We want one hub that fits both front wheels and the cutting disc of a robot mower: three per machine, 180,000 a year.

All three shafts are alike: 10 mm round, with two flats 8 mm apart over the last 16 mm, and an M5 thread in the end. Measure from the shaft's end. The wheel or disc is plastic, 3 mm thick at its middle, with a 20 mm centre hole and three 4.5 mm holes on a 32 mm circle. Its mounting face lies level with the shaft's end. Behind it there's a round pocket 46 mm across, and a fixed housing starts 17 mm back. At the disc, a fixed ring with a 20.6 mm bore also reaches to 11 mm behind the shaft's end.

Worst load is on a wheel: 7 N m, reversing, and a 200 N knock 1.5 mm outside the mounting face. The disc runs at 2,800 rpm. Expect wet grass and fertiliser. Wheels and discs must come off without disturbing the hub.

At 180,000 a year a pressed and sintered part beats a turned one, because the flats come out of the tool. Sintered stainless steel also stands the wet. Every step faces along the axis, as pressing needs; only the three M4 threads are cut afterwards.

The hole is 15 mm deep and blind, 10.04 mm round and 8.14 across its flats. Its 3 mm floor has a 5.3 mm hole, so an M5 screw clamps the floor hard on the shaft's end. At 4 kN the clamping holds only about 2 N m by friction. The flats would have to take the rest of the 7 N m, and with their 0.14 mm of play the hub would rock each time a wheel reverses. So the wheels' hubs must be bonded to their shafts with retaining compound: on the round alone, 280 mm² at 10 MPa and a 5 mm radius hold 14 N m.

An 18 mm boss leaves 4 mm of metal round the shaft and turns freely inside the ring at the disc. The flange is 44 mm across to fit the pocket, and 6 mm thick to give the M4 screws a full thread. A 19.9 mm spigot, 3 mm high, centres the wheel or disc, so the three screws only clamp. They come out without touching the M5 screw.

CAD program (CadQuery, mm):

```python
"""Hub. Carries a front wheel or the cutting disc on a 10 mm shaft with two flats; three holes are tapped M4.
z runs from the hub's inner end toward the wheel or disc; the shaft's end and the mounting face lie at z = 15."""

import cadquery as cq

WEB_Z = 15
HUB_PCD, HUB_PILOT, SHAFT_D, SHAFT_FLATS = 32, 20, 10, 8
HUB_L, HUB_BOSS, HUB_FLANGE, HUB_SPIGOT = 18, 18, (44, 9), HUB_PILOT - 0.1
HUB_DEEP, HUB_PLAY, HUB_SCREW_HOLE = 15, (0.04, 0.14), 5.3  # play on the round and on the flats; the screw clamps the floor of the hub's hole on the shaft's end: 100 MPa at 4 kN


def two_flats(z0, z1, play=(0, 0)):
    """The end of a motor's shaft."""
    plane = cq.Workplane("XY", origin=(0, 0, z0))
    flats = plane.rect(SHAFT_FLATS + play[1], 2 * SHAFT_D).extrude(z1 - z0)
    return plane.circle((SHAFT_D + play[0]) / 2).extrude(z1 - z0).intersect(flats)


holes = 4

hub = (
    cq.Workplane("XZ")
    .polyline([
        (0, 0),
        (HUB_BOSS / 2 - 0.6, 0),
        (HUB_BOSS / 2 - 0.2, 0.4),
        (HUB_BOSS / 2, 0.4),
        (HUB_BOSS / 2, HUB_FLANGE[1]),
        (HUB_FLANGE[0] / 2, HUB_FLANGE[1]),
        (HUB_FLANGE[0] / 2, WEB_Z),
        (HUB_SPIGOT / 2, WEB_Z),
        (HUB_SPIGOT / 2, HUB_L - 0.5),
        (HUB_SPIGOT / 2 - 0.2, HUB_L - 0.5),
        (HUB_SPIGOT / 2 - 0.7, HUB_L),
        (0, HUB_L),
    ])
    .close()
    .revolve(360, (0, 0, 0), (0, 1, 0))
    .cut(two_flats(-1, HUB_DEEP, HUB_PLAY))
    .copyWorkplane(cq.Workplane("XY", origin=(0, 0, HUB_L)))
    .pushPoints([(0, 0)])
    .hole(HUB_SCREW_HOLE)
    .polarArray(HUB_PCD / 2, 0, 360, 3)
    .hole(holes)
)

result = hub
```
